A pair of cloth shears needs its lower blade, the one that the thumb moves. With the pivot axis as origin, tips toward -x and the inner face at z = 0, the upper blade lies on the -z side, bears on this one at x = 15 mm, and has its edge at y = 1.4 mm at the tips (x = -115.5 mm) when shut, where this edge must pass it by 1.5 mm; the blade turns on a 5.94 mm round screw with 0.03 to 0.10 mm of play, under a 10 mm washer. Its other end carries a plastic thumb ring centred on z = 0, with a 30.5 x 22.5 mm opening around (81.5, 43.5), no plastic over 7 mm thick, and a thumb force of 147 N toward -y; rust must not mark the cloth, steel cannot be bent once hard, and 100,000 are made a year.

The ring sits 43.5 mm above the pivot while the cutting edge stays near its level, so the shank is cranked upward behind the pivot. At its narrowest it is 8.9 mm wide and 3 mm thick, and the thumb's force bends it at 147 x 40.4 / (3 x 8.9² / 6) = 150 MPa. Hardened stainless 420 bears that easily and resists the damp.

I stamp the crank in the flat from 3.4 mm strip and grind the blade to 3 mm after hardening. The 6 mm hole is punched small and ground to size after hardening, since its 0.06 mm of play must survive the heat.

One arc, 0.35 mm deep, hollows the inner face from the tip to x = 15 mm, so that only the ride and the crossing edges touch. The edge is a sturdy 60 degrees, behind a 17 degree bevel. Inside the ring the tang steps to the middle plane and forks round the opening, which keeps the plastic thin.

The model, in OpenSCAD:

```openscad
// Thumb blade.

$fn = 96;
ARC_STEPS = 24;  // segments in each rounded corner
EPS = 0.01;

LENGTH = 240;
BLADE_T = 3;  // even from bevel to handle, with no thinning of the back toward the tip
SET = 0.35;
RIDE_X = 15;
TIP_LAND = 1;
TIP_X = -115.5;  // both tips end level
// where the grinding wheel leaves the edge, and how far it stands off
RUNOUT_X = -17.5;
RUNOUT_R = 2.5;
RUNOUT_Y = 20;
// the wide bevel, and the thickness that it leaves at the edge
BEVEL_ANGLE = 17;
BEVEL_LAND = 0.7;
THUMB_EDGE_ANGLE = 60;
EDGE_STOCK = 0.6;  // sharpening takes this off the outline, and with it the torn edge of the blank
THUMB_OUTLINE = [
    [TIP_X, 3.5, 0.5], [-65, 9, 800], [28, 9.8, 60], [54.5, 33, 8],
    [61, 48.5, 30], [68.8, 57.9, 17], [79.5, 60.6, 2], [80.3, 56.4, 2], [69.7, 53.8, 14], [61.7, 43.5, 12], [65.5, 30, 11],  // the tang's outer prong
    [83, 28.5, 18], [98.3, 37.3, 14], [98.5, 48.3, 2], [102.8, 48, 2], [103.5, 33.5, 11], [82, 24, 20], [65, 24, 8],  // its inner prong
    [44, 12.8, 40], [16.5, -8.5, 10], [-4, -10.5, 150], [-55, -9.5, 400], [-95, -3.8, 250], [TIP_X, 1.1, 1],
];
FACE_STOCK = 0.2;  // ground off each face after hardening, and the warp with it
STRIP_T = BLADE_T + 2 * FACE_STOCK;
THUMB_JOGGLE = [[57.5, 27, 0], [0, 0, 30]];  // position, rotation
// inside radius; the first corner's distance from the end of the grinding
JOGGLE_ANGLE = 6;
JOGGLE_R = 7;
JOGGLE_LEAD = 1;
JOGGLE_RUN = BLADE_T / 2 / tan(JOGGLE_ANGLE);
PIVOT_D = 6;

function xy(corner) = [corner[0], corner[1]];
function unit(v) = v / norm(v);

// A closed outline from corners [x, y, radius]; a counterclockwise one can grow outward.
function outline(corners, grow = 0) = [
    for (i = [0 : len(corners) - 1])
        let (
            n = len(corners),
            point = xy(corners[i]),
            radius = corners[i][2],
            u = unit(point - xy(corners[(i + n - 1) % n])),
            v = unit(xy(corners[(i + 1) % n]) - point),
            turn = atan2(cross(u, v), u * v),
            side = sign(turn),
            center = point - u * radius * tan(abs(turn) / 2) + [-u[1], u[0]] * side * radius,
            first = atan2(u[1], u[0]) - side * 90
        )
        for (k = [0 : radius > 0 ? ARC_STEPS : 0])
            let (a = first + turn * k / ARC_STEPS)
            center + (radius + side * grow) * [cos(a), sin(a)]
];

// The room beside a cutting edge in which the grinding wheel runs: from past the tip to the run-out.
function wheel_room(corners) =
    let (
        tip = xy(corners[0]),
        belly = xy(corners[1]),
        heel = xy(corners[2]),
        start = tip + (tip - belly) * 0.1,
        end = belly + (heel - belly) * ((RUNOUT_X - belly[0]) / (heel[0] - belly[0]))
    )
    [
        [start[0], start[1], RUNOUT_R],
        corners[1],
        [end[0], end[1], RUNOUT_R],
        [end[0], RUNOUT_Y, RUNOUT_R],
        [start[0], RUNOUT_Y, RUNOUT_R],
    ];

// The edge and the wide bevel: how far inside the outline each starts, at what height, and its angle.
function bevels(edge_angle) = [
    [EDGE_STOCK, 0, edge_angle],
    [EDGE_STOCK / 2, BEVEL_LAND, BEVEL_ANGLE],
];

// How far inside the outline a bevel lies at height z.
function inset_at(bevel, z) = bevel[0] + (z - bevel[1]) / tan(bevel[2]);

// The wheel room, widening upward along the edge and then along the wide bevel.
module bevel_cutter(room, edge_angle) {
    edge = bevels(edge_angle)[0];
    wide = bevels(edge_angle)[1];
    bottom = edge[1] - EPS;
    meet = (inset_at(edge, 0) - inset_at(wide, 0)) / (1 / tan(wide[2]) - 1 / tan(edge[2]));
    top = wide[1] + BLADE_T;
    levels = [
        [inset_at(edge, bottom), bottom],
        [inset_at(edge, meet), meet],
        [inset_at(wide, top), top],
    ];
    n = len(outline(room));
    last = len(levels) - 1;
    polyhedron(
        points = [for (l = levels) for (p = outline(room, l[0])) [p[0], p[1], l[1]]],
        faces = concat(
            [[for (i = [0 : n - 1]) i]],
            [[for (i = [n - 1 : -1 : 0]) last * n + i]],
            [
                for (j = [0 : last - 1], i = [0 : n - 1])
                    let (a = j * n + i, b = j * n + (i + 1) % n)
                    each [[a, a + n, b + n], [a, b + n, b]]
            ]
        ),
        convexity = 4
    );
}

module joggled_strip() {
    middle = BLADE_T / 2;
    half = STRIP_T / 2;
    lead = JOGGLE_LEAD;
    end = JOGGLE_LEAD + JOGGLE_RUN;
    shift = half * tan(JOGGLE_ANGLE / 2);
    profile = [  // seen edgewise: the joggled tang and the ground plate
        [-LENGTH, 0, 0], [-LENGTH, BLADE_T, 0], [0, BLADE_T, 0],
        [0, middle + half, 0], [lead + shift, middle + half, JOGGLE_R + STRIP_T], [end + shift, half, JOGGLE_R], [LENGTH, half, 0],
        [LENGTH, -half, 0], [end - shift, -half, JOGGLE_R + STRIP_T], [lead - shift, middle - half, JOGGLE_R], [0, middle - half, 0],
        [0, 0, 0],
    ];
    rotate([90, 0, 0])
        linear_extrude(height = 2 * LENGTH, center = true)
            polygon(outline(profile));
}

// the set
module hollow() {
    start = TIP_X + TIP_LAND;
    middle = (start + RIDE_X) / 2;
    half = (RIDE_X - start) / 2;
    radius = (half * half + SET * SET) / (2 * SET);
    steps = 48;
    arc = [
        for (k = [0 : steps])
            let (x = half * (2 * k / steps - 1))
            [middle + x, SET - radius + sqrt(radius * radius - x * x)]
    ];
    rotate([90, 0, 0])
        linear_extrude(height = 2 * RUNOUT_Y, center = true)
            polygon(concat(arc, [[RIDE_X, -1], [start, -1]]));
}

module ground_blade(corners, edge_angle, joggle) {
    difference() {
        intersection() {
            translate(joggle[0]) rotate(joggle[1]) joggled_strip();
            linear_extrude(height = 2 * STRIP_T, center = true)
                polygon(outline(corners));
        }
        bevel_cutter(wheel_room(corners), edge_angle);
        hollow();
    }
}

module thumb_blade() {
    difference() {
        ground_blade(THUMB_OUTLINE, THUMB_EDGE_ANGLE, THUMB_JOGGLE);
        cylinder(d = PIVOT_D, h = 2 * STRIP_T, center = true);
    }
}

thumb_blade();
```
